- Accessory lines run up the front edge of a robot's arm and need cover from knocks and snagging.
- Up to three lines, 8 mm thick each, lie side by side.
- Positions along the arm from the shoulder axis: a cable box ends at 126 mm, and a raised band 30 mm wide and 6 mm high begins at 750 mm and carries the ridge on round the elbow.
- The arm's edge there is a flat, welded aluminium rim, 58 mm wide.
- It is hit by door frames and car bodies, and gets wet.
- 40 a year, made in a sheet metal and machining shop.

Box section does this job almost as it comes from the rack: two saw cuts and two openings shape it. I choose 30 × 15 mm with 2 mm walls. Thirty matches the band that follows it, and the inside is 26 × 11 mm: three 8 mm lines take 24 mm and can still be pulled through.

A folded channel would need a closing lid or a second weld along its length, while the closed box resists a knock from any side. 6061 can be welded to the aluminium rims.

The length is 622 mm. It starts 2 mm past the cable box, so that the box can come off, and meets the band at 750 mm. The cable box covers its lower end. The band is lower than the duct and leaves 7 mm of the inside open at the upper end, too little for an 8 mm line. So no line gets in or out at the ends. Two openings in the front, each 25 mm wide, 40 mm long and 20 mm from its end of the duct, let the lines slant in and out. Three lines take 24 mm of that width, and the cutter stays 0.5 mm clear of each side wall. The openings are milled, and their edges rounded with a file, before the duct is welded on. At the openings the lines lie bare to a knock from the front.

The model, in CadQuery:

```python
"""Arm duct. A box section along the arm's front edge, for the lines of accessories."""

import cadquery as cq

DUCT_Z = (128, 750)
LENGTH = DUCT_Z[1] - DUCT_Z[0]

duct = (
    cq.Workplane("XY", origin=(0, 0, DUCT_Z[0]))
    .rect(30, 15)
    .extrude(LENGTH)
    .edges("|Z")
    .fillet(2)
)
bore = cq.Workplane("XY", origin=(0, 0, DUCT_Z[0])).rect(26, 11).extrude(LENGTH)

# The lines pass in and out through the front; the edges are rounded with a file, which is not drawn
openings = (
    cq.Workplane("XZ", origin=(0, -5.5, 0))
    .pushPoints([(0, z + 20) for z in (DUCT_Z[0] + 20, DUCT_Z[1] - 60)])
    .rect(25, 40)
    .extrude(2)
    .edges("|Y")
    .fillet(4)
)

result = duct.cut(bore).cut(openings)
```
